A strapped-on battery must not slide on a quadcopter's smooth upper deck or rest on its screws. The deck is about 30 mm wide. From its centre, with the tail toward +y, button heads 5.7 mm across and 1.65 mm high stand at (±12.5, ±25). The deck has a cross-shaped window reaching 9.5 mm to each side and 13.3 mm fore and aft, a diamond window from y = 20.5 to 37.1 that is 13.1 mm wide, and two slanting windows that flank the centre line from y = 34 rearward. All should stay open. At full throttle the load is 28 N. The yearly need is 2,000.

Closed-cell rubber foam grips the battery and evens out the load: 28 N over some 950 mm² is about 0.03 MPa. A soft open-cell foam would be squeezed nearly flat by that. At 3 mm thick the pad holds the battery 1.35 mm above the screw heads before it is compressed, so it may give by 45% at most. The foam must therefore take at least 0.06 MPa to be compressed by 25%, as medium-firm sponge rubber does. The pad then bears 57 N, which is the 28 N and as much again from the strap, with 0.6 mm left above the heads.

Self-adhesive sheet needs no fasteners, and a steel-rule die cuts the outline and both windows in one stroke.

The pad is 29.4 mm wide, just inside the deck's edges. Its front corners are cut off and its rear flanks notched to pass the four screw heads. Behind them it narrows to a rounded point near y = 45, between the slanting windows. The cross window repeats the deck's, and the diamond is slightly larger than the deck's, by 0.4 mm or more at the sides and rear but only 0.15 mm along its front edges. An error in sticking of half a millimetre leaves at most a lip of foam that wide over an edge, and both windows stay open. Corners are rounded, which suits a bent steel rule.

The model, in CadQuery:

```python
"""Battery pad."""

import cadquery as cq

PAD_THICK = 3
CROSS_WINDOW = [(0, -8.7, 3), (9.5, -14.2, 1.2), (9.5, -3.7, 2), (4, 0, 1.5), (9.5, 3.7, 2), (9.5, 14.2, 1.2), (0, 8.7, 3)]
PAD_OUTLINE = [
    (0, -14.2, 3), (10.8, -22.2, 3.5), (14.7, -18.6, 3), (14.7, 21, 2), (9.3, 21.8, 2.8), (9.3, 26, 2.8), (11, 29.3, 2), (0, 46, 1),
]
PAD_DIAMOND = [(0, 19.4, 3), (8.2, 26.3, 3.5), (0, 39, 1.2)]


def rounded(corners):
    """A polygon plate whose corners are rounded, each by its own radius."""
    plate = cq.Workplane("XY").polyline([(x, y) for x, y, _ in corners]).close().extrude(PAD_THICK)
    for x, y, radius in corners:
        if radius:
            corner = cq.selectors.NearestToPointSelector((x, y, PAD_THICK / 2))
            plate = plate.edges(corner).fillet(radius)
    return plate


def other_side(corners):
    return [(-x, y, radius) for x, y, radius in reversed(corners)]


def both_halves(half):
    """All corners of a profile, from those of its half on +x."""
    return [(x, y, radius) for x, y, radius in half if x or radius] + [(x, y, radius) for x, y, radius in other_side(half) if x]


def symmetric(half):
    return rounded(both_halves(half))


pad = symmetric(PAD_OUTLINE)
for window in (CROSS_WINDOW, PAD_DIAMOND):
    pad = pad.cut(symmetric(window))

result = pad
```
